A small robot gripper has two fingers that stay parallel as they close on blocks of up to 50 mm and 200 g. One design must serve both sides, turned over: 2,000 a year.

Datum: the rear pivot's axis. x runs to the fingertip, y toward the line where the jaws meet.
- Rear pivot: an M3 screw at (0, 0)
- Front pivot: an M3 screw at (18.7, 7.95)
- At the front pivot the finger is clamped between two brass bushes 6 mm apart and must fill that gap.
- The jaws meet at y = 12.75.
- The gripping face takes a bought self-adhesive rubber pad, 20 × 6 × 1 mm, starting at x = 31.
- The pivots have 0.03 mm of play each, which lets the tips spread under load.

Grip force reaches 15 N on a 50 mm block, and may act at the pad's end. Let nothing extend past x = 60.

The clamping gap and the pad's width are both 6 mm, so 6 mm plate suits both without machining the faces. The finger is a flat profile, laser cut from aluminium 5052-H32, with its two pivot holes drilled to 3.05 mm. The 2 mm hole at x = 47, in which nothing is fitted, is drilled too: it is too small to laser cut well in 6 mm plate. A flat part without a top or bottom turns over to serve the other side.

The gripping face lies at y = 11.75, which leaves 1 mm for the pad. It is toed in by 0.3°, or 0.1 mm over its length, so the pads touch at their tips first and lie flat once the pivots' play is taken up.

The front part is 6.5 mm deep. With 15 N at the pad's end, 32 mm beyond the front pivot, the stress is 480 / 42 = 11 MPa. The link between the pivots is 7.6 mm wide, which keeps over 2 mm of metal round each hole.

The tip ends at x = 53, 2 mm past the pad, with corners rounded to 1.5 mm.

CAD program (build123d, mm):

```python
"""Finger. Here y runs the other way from the brief's: the jaws meet at y = -12.75."""

import math
from build123d import *

MODULE = 1.5
TEETH = 17
CRANK_X = 111
CRANK_Y = MODULE * TEETH / 2
FOLLOWER_X = 129.7
FOLLOWER_Y = 4.8
FOLLOWER_W = 7
PIVOT_HOLE = 3.05  # a close fit: each hole locates one pivot
FINGER_T = 6
FINGER_PIN = (FOLLOWER_X - CRANK_X, FOLLOWER_Y - CRANK_Y)
FINGER_PAD = (31, 53)
GRIP_PAD = (20, 1)  # rubber: length, thickness
GRIP_TOE = 0.3  # degrees: the pads lie flat once the pivots' play is taken up
FINGER_HOLE = (47, 2)


def outline(points, radius=0):
    with BuildSketch() as shape:
        with BuildLine():
            Polyline(*points, close=True)
        make_face()
        if radius:
            fillet(shape.vertices(), radius)
    return shape.sketch


def holes(diameter, points):
    with BuildSketch() as shape:
        with Locations(*points):
            Circle(diameter / 2)
    return shape.sketch


(x, y), (heel, tip), face = FINGER_PIN, FINGER_PAD, GRIP_PAD[1] - CRANK_Y
back, toe = y + FOLLOWER_W / 2 - 0.8, (tip - heel) * math.tan(math.radians(GRIP_TOE))
with BuildPart() as finger:
    with BuildSketch() as plan:
        add(outline([(x, face), (heel, face), (tip, face - toe), (tip, back), (x, back)]))
        fillet(plan.vertices().group_by(Axis.X)[-1], 1.5)
        SlotCenterPoint((x / 2, y / 2), (x, y), 2 * (y - face))
        add(holes(PIVOT_HOLE, [(0, 0), FINGER_PIN]), mode=Mode.SUBTRACT)
        add(holes(FINGER_HOLE[1], [(FINGER_HOLE[0], y - 0.5)]), mode=Mode.SUBTRACT)
    extrude(amount=FINGER_T / 2, both=True)

result = finger.part
```
